First gear of a servo's reduction, fixed on the motor's shaft for life. The motor stalls at 12.6 mN m and runs at up to 17,200 rpm, in grease.

All heights are from the motor's mounting face. The shaft is 1.5 mm h6 and ends at 3.9 mm; a 6 mm boss on the motor reaches 1 mm. The mating wheel is hard-anodised aluminium with 50 teeth, module 0.3, 20 degrees, profile shift -0.4. It is 1 mm wide, from 2.5 to 3.5 mm, on an axis 9 mm away, and floats 0.2 mm upward. The ratio is 5:1. The pinion turns inside a plastic tower with a bore of 4.3 mm at its narrowest and a roof at 4.3 mm. Volume: 20,000 a year.

5:1 against 50 teeth gives 10 teeth of module 0.3. The tooth force is only 12.6 mN m / 1.5 mm = 8.4 N, so free-cutting brass C360 is strong enough and needs no hardening. The pinion is turned from bar, reamed and hobbed.

So few teeth would be undercut. A profile shift of +0.4 removes nearly all of that and matches the wheel's -0.4, so the centres stay at 9 mm. The tips are cut back slightly, to 3.78 mm across, which keeps a land on them and clears the tower.

The bore is 1.48 mm, 0.02 tight on the shaft. That leaves 0.5 mm of wall under the teeth and stretches it by about 1%, past its elastic limit. Brass yields there and keeps its grip; a hardened ring could crack. A 0.15 mm chamfer starts the shaft.

It is 2.3 mm long for the sake of that grip. From 1.6 to 3.9 mm it clears the motor's boss and covers the wheel wherever that floats.

The part in OpenSCAD (millimetres):

```openscad
/* Motor pinion. z = 0 is its lower end, 1.6 mm above the motor's mounting face. */

$fn = 96;
eps = 0.01;

MODULE = 0.3;
TEETH = 10;
SHIFT = 0.4;
PINION_BACKLASH = 0.01;
TOPPING = 0.1;  // of the module, off the tips of teeth that are shifted outward: it leaves lands of 0.42 modules

MOTOR_PINION_L = 2.3;
MOTOR_PINION_BORE = 1.48;  // the stock pinion bore for a 1.5 h6 motor shaft
SMALL_LEAD_IN = 0.15;

FLANK_STEPS = 8;  // facets between two points of a flank
ARC_STEPS = 6;    // facets of each tip and root arc

function tip_diameter(module_, teeth, shift) =
    module_ * (teeth + 2 + 2 * shift - (shift > 0 ? 2 * TOPPING : 0));

function polar(r, angle) = r * [cos(angle), sin(angle)];

function turn(p, angle) =
    [p.x * cos(angle) - p.y * sin(angle), p.x * sin(angle) + p.y * cos(angle)];

function arc(r, from, to) =
    [for (i = [1 : ARC_STEPS - 1]) polar(r, from + (to - from) * i / ARC_STEPS)];

// Divided difference of the points i to j over their parameters t.
function divided(p, t, i, j) =
    i == j ? p[i] : (divided(p, t, i + 1, j) - divided(p, t, i, j - 1)) / (t[j] - t[i]);

// Settles the inner slopes of a cubic spline, so that its curvature is continuous.
function settle(p, t, m, rounds = 50) =
    rounds == 0 ? m :
    settle(p, t, [
        for (i = [0 : len(p) - 1])
            if (i == 0 || i == len(p) - 1) m[i]
            else let (a = t[i] - t[i - 1], b = t[i + 1] - t[i])
                (3 * (b * divided(p, t, i - 1, i) + a * divided(p, t, i, i + 1))
                    - b * m[i - 1] - a * m[i + 1]) / (2 * (a + b))
    ], rounds - 1);

// A cubic spline through the points; each end's slope is that of the cubic through its four nearest points.
function spline(p) =
    let (
        n = len(p) - 1,
        t = [for (i = 0, s = 0; i <= n; s = s + (i < n ? norm(p[i + 1] - p[i]) : 0), i = i + 1) s],
        first = divided(p, t, 0, 1)
            + (t[0] - t[1]) * divided(p, t, 0, 2)
            + (t[0] - t[1]) * (t[0] - t[2]) * divided(p, t, 0, 3),
        last = divided(p, t, n - 1, n)
            + (t[n] - t[n - 1]) * divided(p, t, n - 2, n)
            + (t[n] - t[n - 1]) * (t[n] - t[n - 2]) * divided(p, t, n - 3, n),
        m = settle(p, t, [for (i = [0 : n]) i == 0 ? first : i == n ? last : [0, 0]])
    )
    [
        for (i = [0 : n - 1], k = [0 : FLANK_STEPS - 1])
            let (u = k / FLANK_STEPS, h = t[i + 1] - t[i])
                (1 + 2 * u) * pow(1 - u, 2) * p[i]
                + u * pow(1 - u, 2) * h * m[i]
                + u * u * (3 - 2 * u) * p[i + 1]
                + u * u * (u - 1) * h * m[i + 1],
        p[n]
    ];

// 20 degree involute teeth, the first on +X.
module tooth_outline(module_, teeth, shift, backlash) {
    alpha = 20;
    pitch_r = module_ * teeth / 2;
    base_r = pitch_r * cos(alpha);
    root_r = pitch_r - module_ * (1.25 - shift);
    tip_r = tip_diameter(module_, teeth, shift) / 2;
    thickness = module_ * (PI / 2 + 2 * shift * tan(alpha)) - backlash;

    function half_angle(r) =
        let (
            roll = acos(min(base_r / r, 1)),
            root_fillet = r == root_r ? 0.2 * module_ / r : 0
        )
        (thickness / (2 * pitch_r) + tan(alpha) - tan(roll) + root_fillet) * 180 / PI - alpha + roll;

    radii = [for (share = [0, 0.12, 0.3, 0.5, 0.75, 1]) root_r + (tip_r - root_r) * share];
    step = 360 / teeth;
    rising = spline([for (r = radii) polar(r, -half_angle(r))]);
    falling = [for (i = [len(rising) - 1 : -1 : 0]) [rising[i].x, -rising[i].y]];
    tooth = concat(
        rising,
        arc(tip_r, -half_angle(tip_r), half_angle(tip_r)),
        falling,
        arc(root_r, half_angle(root_r), step - half_angle(root_r))
    );

    polygon([for (k = [0 : teeth - 1], p = tooth) turn(p, k * step)]);
}

// The cone that chamfers a bore's mouth at z = 0; the bore runs up from it.
module lead_in(bore) {
    translate([0, 0, -eps])
        cylinder(
            h = SMALL_LEAD_IN + 2 * eps,
            r1 = bore / 2 + SMALL_LEAD_IN + eps,
            r2 = bore / 2 - eps
        );
}

difference() {
    linear_extrude(height = MOTOR_PINION_L)
        tooth_outline(MODULE, TEETH, SHIFT, PINION_BACKLASH);
    translate([0, 0, -eps])
        cylinder(h = MOTOR_PINION_L + 2 * eps, r = MOTOR_PINION_BORE / 2);
    lead_in(MOTOR_PINION_BORE);
}
```
